Between a refrigerator's machine bay and the foam above lies this panel, 2,000 a year, whose front forms the door's sill. From underside, middle and front plane, it fits between side walls 760.5 mm apart, whose front flanges end 340 mm from the middle and whose rear ones end 359 mm from it; the gasket needs steel from 63 to 84 mm up, an M5 hinge screw 53 mm up, 322 mm right, loads a steel angle behind, and a baffle has 4.2 mm screws 8 mm up, 320 mm either side. Behind, at 754 mm, the back panel starts 22 mm up, with a 3.2 mm blind rivet 33 mm up in the middle, and bay covers have 4.2 mm screws 11 mm up, 197 and 242 mm right; ready-bent 9.5 and 2.4 mm refrigerant lines pass 730 and 724 mm back, 169 mm right, a 25 mm drain sleeve 687 mm back, and a 20 mm conduit 100 mm back, 356 mm right, pushed 3 mm forward last.

The foam above stiffens this panel and the steel angle takes the hinge's load, so 0.76 mm DC01 steel will do. It is laser cut, folded to a pan with its flanges upward, and powder coated with the welded shell.

The front flange is 84 mm deep and so ends with the gasket's contact. The rear one is 44 mm: the lower 22 mm takes the bay covers' screws, the upper 22 mm the back panel. The side flanges, 22 mm deep, are spot welded to the walls.

The refrigerant lines are already bent, so they slide from behind into a slot 14 mm wide and 33 mm deep, which also cuts the rear flange. The conduit has a slot of 24.2 x 20.2 mm, which leaves 4 mm for its shift forward. The drain sleeve needs only a round 25.2 mm hole. Pilot holes of 3.2 mm take the 4.2 mm tapping screws.

CAD program (build123d, mm):

```python
"""Deck. The origin is on the floor, 380 mm below the deck's underside, in the middle of the front plane; x points forward, y right."""

import math
from functools import cache
from build123d import *

HALF, DEPTH, HEIGHT = 381, 755, 2057
SKIN = 0.76
PANEL = 1.21
PLATE = 1.52
HEAVY = 4.76
WALL = 50
LAP = 22
FRAME = 340
DECK, BACK_LOW = 380, 402  # roof of the machine bay; lower edge of the back
REAR = SKIN - DEPTH  # face of the rear flanges
IN_Y = 330
IN_X = WALL - DEPTH
IN_LOW = 474
SLEEVE = 25
POST_Y = HALF - 12
POST_Z = (125, 355)
CONDUIT = 20
CONDUIT_X = -100
CONDUIT_Y = 356
CONDUIT_TOP = 1862
CONDUIT_PATH = [(CONDUIT_X, CONDUIT_Y, DECK - 4), (CONDUIT_X, CONDUIT_Y, CONDUIT_TOP), (2, CONDUIT_Y, CONDUIT_TOP)]
CASTOR_H = 80
RAIL_H = 20
BASE = CASTOR_H + RAIL_H
UNIT_Y = 22
STUB_Y = 147
POWER_Y = 222  # inner edge of the power panel
DOOR_LOW = 430
DOOR_TOP = 1816
DOOR_MID, DOOR_H = (DOOR_LOW + DOOR_TOP) / 2, DOOR_TOP - DOOR_LOW
HINGE_GAP = 15
HINGE_HOLES = [(371, 24), (371, 50), (322, 18), (294, 18)]  # y, and height over the bracket's outer face
TUBE = 9.525
CAPILLARY = 2.4
LINE_X, LINE_Y = WALL / 2 - DEPTH, UNIT_Y + STUB_Y
BESIDE = LINE_X + (TUBE + CAPILLARY) / 2  # the capillary is soldered along the suction line
LINE_SLOT = (REAR, BESIDE + 3, LINE_Y - 7, LINE_Y + 7, DECK)  # the lines slide into the deck from behind
HOSE_X = IN_X + 18
PILOT = 3.2
RIVET_HOLE = 3.4
X = Vector(1, 0, 0)
Z = Vector(0, 0, 1)
SIDES = (-1, 1)
CUT = Mode.SUBTRACT


def facing(way, points):
    """Places whose z points that way."""
    return [Plane(p, x_dir=X if way.Z else Z.cross(way), z_dir=way).location for p in points]


def hinge_holes(x, side, holes):
    """Screw places of the lower and the upper hinge mount on one side."""
    return facing(X, [(x, side * y, DOOR_MID + way * (DOOR_H / 2 + HINGE_GAP - up)) for way in SIDES for y, up in holes])


HINGE_SCREWS = hinge_holes(HEAVY, 1, HINGE_HOLES[:3])
KEEPER_SCREWS = hinge_holes(PLATE, -1, HINGE_HOLES[2:])[2:]
FLOOR_SLEEVE = Pos(HOSE_X, 0, DECK - 1)
BACK_RIVETS = facing(-X, [(-DEPTH, s * (HALF - 12), z) for s in SIDES for z in (520, 1000, 1480, 1960)] + [(-DEPTH, 0, z) for z in (BACK_LOW + 11, HEIGHT - 12)])
REAR_SCREWS = facing(-X, [(REAR - PANEL, y, z) for y in (POWER_Y - 25, POWER_Y + 20) for z in (BASE + 13, DECK + 11)] + [(REAR - PANEL, s * POST_Y, z) for s in SIDES for z in POST_Z])
BAFFLE_SCREWS = facing(X, [(PANEL, s * y, z) for s in SIDES for y, z in [(FRAME - 20, DECK + 8), *[(POST_Y, z) for z in POST_Z]]])


def block(x0, x1, y0, y1, z0, z1, mode=Mode.ADD):
    with Locations(((x0 + x1) / 2, (y0 + y1) / 2, (z0 + z1) / 2)):
        Box(abs(x1 - x0), abs(y1 - y0), abs(z1 - z0), mode=mode)


def pierce(places, d, reach=6):
    with Locations(*places):
        Cylinder(d / 2, 2 * reach, mode=CUT)


def prism(plane, points, start, end, mode=Mode.ADD):
    with BuildSketch(plane.offset(start)) as section:
        Polygon(*points, align=None)
    extrude(section.sketch, end - start, dir=plane.z_dir, mode=mode)


def rounded(points, radii):
    here = points[0]
    for before, corner, after, radius in zip(points, points[1:], points[2:], radii):
        back, on = (before - corner).normalized(), (after - corner).normalized()
        reach = radius / math.tan(math.radians(back.get_angle(on) / 2))
        Line(here, corner + back * reach)
        here = corner + on * reach
        TangentArc(corner + back * reach, here, tangent=-back)
    Line(here, points[-1])


def fold(plane, points, t, start, end):
    """Sheet t thick on the left of a bent line, from start to end along the plane's normal. Inner radius: t, 1 at least, 1.25 t in plate."""
    line, r = [Vector(p) for p in points], max(t, 1) if t < 3 else 1.25 * t
    left = [Z.cross(b - a).normalized() for a, b in zip(line, line[1:])]
    mitre = [left[0], *((m + n) / (1 + m.dot(n)) for m, n in zip(left, left[1:])), left[-1]]
    inward = [m.cross(n).Z > 0 for m, n in zip(left, left[1:])]
    other = [p + m * t for p, m in zip(line, mitre)]
    with BuildSketch(plane.offset(start)) as section:
        with BuildLine():
            rounded(line, [r + t * k for k in inward])
            rounded(other, [r + t * (not k) for k in inward])
            Line(line[0], other[0])
            Line(line[-1], other[-1])
        make_face()
    extrude(section.sketch, end - start, dir=plane.z_dir)


def tray(plane, u0, u1, v0, v1, t, left=0, right=0, low=0, high=0):
    """A sheet on the plane with flanges of these depths along its normal; the corners are relieved and lap shut."""
    relief = max(t, 1) + t + 0.5
    across, along = Plane(plane.origin, plane.x_dir, -plane.y_dir), Plane(plane.origin, plane.y_dir, plane.x_dir)
    a0, a1, b0, b1 = u0 + relief * bool(left), u1 - relief * bool(right), v0 + relief * bool(low), v1 - relief * bool(high)
    fold(across, [(u0, left)] * bool(left) + [(u0, 0), (u1, 0)] + [(u1, right)] * bool(right), t, -b1, -b0)
    fold(along, [(v0, low)] * bool(low) + [(v0, 0), (v1, 0)] + [(v1, high)] * bool(high), t, a0, a1)
    e0, e1 = u0 + (t + 0.4) * bool(left), u1 - (t + 0.4) * bool(right)
    for depth, p, q, r, s in ((left, u0, u0 + t, v0, v1), (right, u1 - t, u1, v0, v1), (low, e0, e1, v0, v0 + t), (high, e0, e1, v1 - t, v1)):
        if depth:
            prism(plane, [(p, r), (q, r), (q, s), (p, s)], relief, depth)


def end_pan(z, way, rail, rear):
    """The pan lies between the side walls, and its front flange is a rail of the door frame."""
    tray(Plane((0, 0, z), X, way * Z), REAR, 0, SKIN - HALF, HALF - SKIN, SKIN, rear, rail, LAP, LAP)
    for s in SIDES:
        block(-3, 1, s * (FRAME - 0.3), s * HALF, 0, HEIGHT, CUT)
        block(-DEPTH, REAR + 3, s * (HALF - LAP - 0.3), s * HALF, 0, HEIGHT, CUT)
    pierce(HINGE_SCREWS + KEEPER_SCREWS, 5.5)
    pierce(BACK_RIVETS, RIVET_HOLE)


@cache
def make_deck():
    with BuildPart() as deck:
        end_pan(DECK, 1, IN_LOW - (FRAME - IN_Y) - DECK, 2 * LAP)
        block(*LINE_SLOT, IN_LOW, CUT)
        pierce([FLOOR_SLEEVE], SLEEVE + 0.2)
        pierce(REAR_SCREWS + BAFFLE_SCREWS, PILOT)
        with BuildSketch(Pos(CONDUIT_PATH[0]) * Pos(-2, 0)):
            SlotCenterToCenter(4, CONDUIT + 0.2)
        extrude(amount=10, mode=CUT)
    return deck.part


result = make_deck()
```
